- Job: last planet carrier of a small dry-running gearhead, and the shaft that drives a strain wave reducer. Four a year.
- Datum: the face toward the planets, z = 0, with the shaft toward +z.
- Three planets under z = 0 run on hardened 4 mm pins, 8 long, at 9 mm radius. The pins may stand 5 mm out of the face.
- The previous carrier's nose, 2.88 mm thick, enters 2 mm on the axis.
- The ring gear's housing is 29 mm across round the disc.
- A retaining ring with a 16.2 mm opening lies at z 5.5 to 6.5. Two ball bearings 10 x 19 x 5 follow, z 6.5 to 16.5.
- The reducer's hub has a 9 mm bore from z = 16.5 to 31 or 33.5, depending on the joint, and a 3 x 3 x 10 key centred on z = 24.5. An M3 x 10 screw with a 1.5 mm washer holds it.
- Torque 2.5 N m at most, at -173 °C.

One piece does both jobs, so no joint between carrier and shaft can work loose. It is turned from 420 stainless and left soft, so the pin holes can simply be reamed, 0.02 mm under the pins.

The disc is 27 mm across and 3 mm thick, which leaves 2.5 mm of metal outside each pin. Each pin carries 2.5 / (3 x 0.009) = 93 N.

A 12.5 mm neck passes the retaining ring and gives the bearings a shoulder. Their 10 mm seat ends 0.5 mm inside the second bearing, at z = 16, so that the hub clamps the rings and not the shaft. Each inner ring may be 0.12 mm narrow, the two together 0.24 mm: were the seat to end only 0.2 mm inside, the hub could stop on the shaft and leave the rings 0.04 mm loose.

The shaft then drops to 8.98 mm and ends at z = 30.5, inside even the shorter hub, so the washer always pulls on the hub. The M3 thread is 9 mm deep because the screw enters up to 8. The key seat is 1.8 mm deep and leaves 1.2 mm over that thread. The key presses its side with about 44 MPa.

CAD program (build123d, mm):

```python
"""Output carrier."""

import math
from build123d import *

CLOSE_FIT = 0.02
PRESS = -0.02
PITCH = {2: 0.4, 2.5: 0.45, 3: 0.5, 4: 0.7, 5: 0.8, 6: 1, 8: 1.25}
MODULE = 0.4
SUN_TEETH = 18
PLANET_TEETH = 27
PLANETS = 3
ORBIT = MODULE * (SUN_TEETH + PLANET_TEETH) / 2
CARRIER_D = 27
CARRIER_T = 3
PIN_D = 4
NOSE_D = 3
NOSE_HOLE = 2.2
RING_AT = 20.5
INPUT_BEARING, INPUT_AT = (10, 19, 5, 2.4), 4  # size 6800: bore, outside, width, ball
INPUT_D, INPUT_OD, INPUT_W, _ = INPUT_BEARING
HUB_BORE = 9
HUB_END = 10
KEY_W = 3
KEY_L = 10
KEY_DEPTH = 1.8
KEY_Z = 4
DOWN = (Align.CENTER, Align.CENTER, Align.MAX)


def polar(r, angle):
    return r * math.cos(math.radians(angle)), r * math.sin(math.radians(angle))


def circle(pcd, count, start=0):
    return [polar(pcd / 2, start + 360 * k / count) for k in range(count)]


def outline(points, plane=Plane.XY):
    with BuildSketch(plane) as sketch:
        with BuildLine():
            Polyline(*points, close=True)
        make_face()
    return sketch.sketch


def section(*steps):
    """Half section of a round piece from (diameter, z); a third number chamfers that corner."""
    spots, points = [Vector(step[0] / 2, step[1]) for step in steps], []
    for k, step in enumerate(steps):
        here, beside = spots[k], (spots[k - 1], spots[(k + 1) % len(spots)])
        points += [here + (other - here).normalized() * step[2] for other in beside] if len(step) > 2 else [here]
    return outline(points, Plane.XZ)


def face_at(z, way=1):
    """A face at z that looks along way; x and y stay the piece's for a pattern that is symmetric about x."""
    return Plane((0, 0, z), x_dir=(1, 0, 0), z_dir=(0, 0, way))


def bore(face, points, d, depth):
    with Locations(*[face.location * Pos(x, y) for x, y in points]):
        Cylinder(d / 2, depth, align=DOWN, mode=Mode.SUBTRACT)


def tap(face, points, d, depth, through=False):
    """Tapped holes: the thread at its major diameter, and the drill's run-on under a blind one."""
    bore(face, points, d, depth)
    if not through:
        bore(face, points, d - PITCH[d], depth + 2 * PITCH[d])


def radial(angle, r, z):
    """A face on a round piece's side; its x is the piece's z."""
    return Plane((*polar(r, angle), z), x_dir=(0, 0, 1), z_dir=(*polar(1, angle), 0))


def carrier_holes(fit):
    """Reamed holes for the h3 pins, with 2.5 of metal to the rim, and the blind hole for the previous carrier's nose. fit is added to the pins' diameter."""
    bore(face_at(CARRIER_T), circle(2 * ORBIT, PLANETS), PIN_D + fit, CARRIER_T)
    bore(face_at(0, -1), [(0, 0)], NOSE_D + 0.05, NOSE_HOLE)


# The seat ends 0.5 inside the second bearing, as the two inner rings may be 0.24 narrow together
shoulder, step, end = RING_AT - INPUT_AT - 2 * INPUT_W, RING_AT - INPUT_AT - 0.5, RING_AT + HUB_END
with BuildPart() as carrier:
    revolve(section((0, 0), (CARRIER_D, 0, 0.2), (CARRIER_D, CARRIER_T, 0.2), (12.5, CARRIER_T), (12.5, shoulder), (INPUT_D, shoulder), (INPUT_D, step, 0.3),
                    (HUB_BORE - CLOSE_FIT, step), (HUB_BORE - CLOSE_FIT, end, 0.3), (0, end)), Axis.Z)
    carrier_holes(PRESS)
    with BuildSketch(radial(0, HUB_BORE / 2 - KEY_DEPTH, RING_AT + KEY_Z)):
        SlotOverall(KEY_L, KEY_W)
    extrude(amount=KEY_W, mode=Mode.SUBTRACT)
    tap(face_at(end), [(0, 0)], 3, 9)

result = carrier.part
```
